The feed of an overlock head is driven through a short rocking shaft, ±3.7° at 100 Hz. Please design it.

Positions along the shaft, in mm from the inner face of the left cover plate:
- bronze bushings, bore 10.00: from 1.8 to 31.8 and from 79 to 109
- clamped drive lever, bore 10.00: 32 to 40
- clamped segment, bore 10.00: 59 to 67
- the bed's wall: 110.

The segment brings about 200 N, my estimate, at up to 36 mm from the shaft's axis. Oil drips on both bushings. The shaft is pushed in from the left through bushings and levers, before the cover plate goes on, and the levers are set to any angle by their clamps. We build 1,200 heads a year, with one shaft each.

Rocking through a few degrees never builds a full oil film, so the surface has to be hard. The shaft is 42CrMo4 bright bar, induction hardened over its whole length and ground to 9.95 mm. That gives 0.05 mm of play in the bushings, and the clamps close the same gap on the levers.

One plain diameter lets it slide through everything from the left. There are no flats or keys, since the levers are set by angle.

It is 108 mm long. Between the cover plate and the wall there is 110 mm, so it fills both bushings and can't work its way out. Ends are chamfered 0.5 mm to enter the bores.

Taking 200 N in the middle of the 47 mm between the bushings: 200 × 47/4 / (π × 9.95³/32) = 24 MPa in bending. Between the levers the shaft is also twisted: 200 × 36 / (π × 9.95³/16) = 37 MPa. Together that makes √(24² + 3 × 37²) = 68 MPa, which is low for this steel.

CAD program (OpenSCAD, mm):

```openscad
// Rock shaft, along Z. Z = 0 is its left end, 1 mm from the inner face of the cover plate.

$fn = 96;

SHAFT_D = 10;
PLAY = 0.05;

length = 108;
play = PLAY;
chamfer = 0.5;

r = (SHAFT_D - play) / 2;

rotate_extrude()
    polygon([
        [0, 0],
        [r - chamfer, 0],
        [r, chamfer],
        [r, length - chamfer],
        [r - chamfer, length],
        [0, length]
    ]);
```
